This gear turns a pallet table by driving the outside teeth of its slewing ring: 112 teeth, module 6, 20°, each thinned by 0.3 mm, with the axes 408 mm apart. Heights count from the ring's seat. The ring's teeth lie from 9 to 49 mm. The upright drive shaft is 25 mm across, with an 8 x 7 x 36 key, and its seat runs from a collar at 6 mm up to 49.5 mm; a 38 mm washer and an M8 screw close it. The table must turn at 15 rpm from 70 rpm, with up to 215 N m on the shaft at starts. A round plate 656 mm across turns with the ring, from 55 mm up, and the gear must lift out past it. The yearly need is 120.

70 to 15 rpm against 112 teeth asks for 24 teeth, and 6 x (112 + 24) / 2 confirms the 408 mm. The tip radius is 78 mm, so the gear comes within 330 mm of the table's axis and clears the plate's 328 mm edge when it is lifted out.

A width of 44 mm covers the ring's teeth by 3 mm below and 1 mm above. It is also 0.5 mm longer than the shaft's seat, so the washer clamps the gear and not the shaft's end. At 215 N m the tooth force is 3.0 kN, and 3000 / (40 x 6 x 0.34) gives about 37 MPa at the root. Plain C45 is enough, turned, broached, hobbed and blackened. There is no hub, because the 36 mm key fits within the gear's width. Its ends are round, so it bears on 28 mm, 3 mm deep: 215 N m at a radius of 12.5 mm is 17.2 kN, and 17200 / (28 x 3) gives about 205 MPa, below the 275 MPa or so at which normalised C45 of this size yields. The teeth are thinned by 0.3 mm, like the ring's.

The model, in CadQuery:

```python
"""Pinion. z = 0 is its lower face, 6 mm above the ring's seat."""

import math
import cadquery as cq


def polar(radius, angle):
    return cq.Vector(radius * math.cos(math.radians(angle)), radius * math.sin(math.radians(angle)), 0)


DRIVE_BORE = 25
KEY = {DRIVE_BORE: (8, 7, 4, 3.3)}  # DIN 6885 by shaft: width, height, depth in the shaft, depth in the hub
LEAD_IN = 0.5  # chamfer on bores and shaft ends
TABLE_MODULE = 6
PINION_TEETH = 24
TABLE_BACKLASH = 0.3
PINION_FACE = 44


def gear_outline(module, teeth, backlash):
    """Involute teeth of 20 degrees, a tooth on +x."""
    pitch = module * teeth / 2
    base, tip, root = pitch * math.cos(math.radians(20)), pitch + module, pitch - 1.25 * module

    def involute(r):
        a = math.acos(min(base / r, 1))
        return math.degrees(math.tan(a) - a)

    def half(r):
        return 90 / teeth - math.degrees(backlash / 2 / pitch) + involute(pitch) - involute(r)

    start = max(base, root)
    radii = [start + (tip - start) * (k / 5) ** 1.5 for k in range(6)]
    rising, falling = ([polar(r, side * half(r)) for r in radii] for side in (-1, 1))
    before, after = half(start), 360 / teeth - half(start)
    round_off = min(0.47 * module, start - root - 0.02)  # the hob's tip rounds the root
    turn = math.degrees(round_off / root)
    floor = [polar(root, before + turn), polar(root, after - turn)]

    tooth = [
        cq.Edge.makeSpline(rising),
        cq.Edge.makeLine(rising[-1], falling[-1]),
        cq.Edge.makeSpline(falling[::-1]),
        cq.Edge.makeLine(falling[0], polar(root + round_off, before)),
        cq.Edge.makeTangentArc(polar(root + round_off, before), polar(-1, before), floor[0]),
        cq.Edge.makeLine(floor[0], floor[1]),
        cq.Edge.makeTangentArc(polar(root + round_off, after), polar(-1, after), floor[1]),
        cq.Edge.makeLine(polar(root + round_off, after), polar(start, after)),
    ]
    return cq.Wire.assembleEdges(
        [
            edge.rotate(cq.Vector(0, 0, 0), cq.Vector(0, 0, 1), 360 * k / teeth)
            for k in range(teeth)
            for edge in tooth
        ]
    )


def keyway(d, length):
    """A keyway on +x, to be cut from the hub."""
    width, _, _, deep = KEY[d]
    return cq.Workplane("XY").box(d / 2 + deep, width, length, centered=(False, True, False))


pinion = (
    cq.Workplane("XY")
    .add(gear_outline(TABLE_MODULE, PINION_TEETH, TABLE_BACKLASH))
    .toPending()
    .extrude(PINION_FACE)
    .cut(cq.Workplane("XY").circle(DRIVE_BORE / 2).extrude(PINION_FACE))
)
pinion = (
    pinion.edges("%CIRCLE")
    .edges(cq.selectors.RadiusNthSelector(-1))
    .chamfer(LEAD_IN)
    .cut(keyway(DRIVE_BORE, PINION_FACE))
)

result = pinion
```
